- Holds a moulded acetal handle cover, 3 mm thick at the pin, to a 1 mm stainless plate; two pins per cover.
- Each set has two covers, so 240,000 are needed yearly.
- Holes in cover and plate are made to suit the pin, with countersinks allowed at both outer faces.
- Behind the plate a folding tool turns with only 0.1 mm of total side play, so the inner end must be flush.
- The outer end lies under the hand and must be flush too.
- Load: the cover being pulled or knocked off; no steady force.
- No heat at assembly, because the plastic is already in place.
- Rain, sweat, hand washing.

Flush at both ends and no heat points to a cold-peened pin. I cut it from soft brass C260 wire, which spreads into a countersink under a light load and so spares the plastic.

The shank is 1.5 mm, for a 1.6 mm hole. The finished pin is 4 mm long, just the cover plus the plate. Each end spreads to 2.2 mm in a 90° cone 0.35 mm high. That leaves more than half of the 1 mm plate uncut under the inner head, and nothing stands up into the tool's path.

Both ends are alike, so the pin can go in either way round.

CAD program (FreeCAD, mm):

```python
"""Scale pin."""

import FreeCAD as App
import Part
from FreeCAD import Vector

LINER_T = 1
COVER_T = 3
SCALE_PIN = (1.5, 1.6, 2.2)


def pin_head(sizes):
    """The (r, z) corners of a countersunk head on z = 0."""
    d, _, head = sizes
    return [(0, 0), (head / 2, 0), (d / 2, (head - d) / 2)]


sizes = SCALE_PIN
length = LINER_T + COVER_T

head = pin_head(sizes)

profile = head + [(r, length - z) for r, z in reversed(head)]
points = [Vector(r, 0, z) for r, z in profile]
face = Part.Face(Part.makePolygon(points + [points[0]]))

result = face.revolve(Vector(0, 0, 0), Vector(0, 0, 1), 360)
Part.show(result)
```
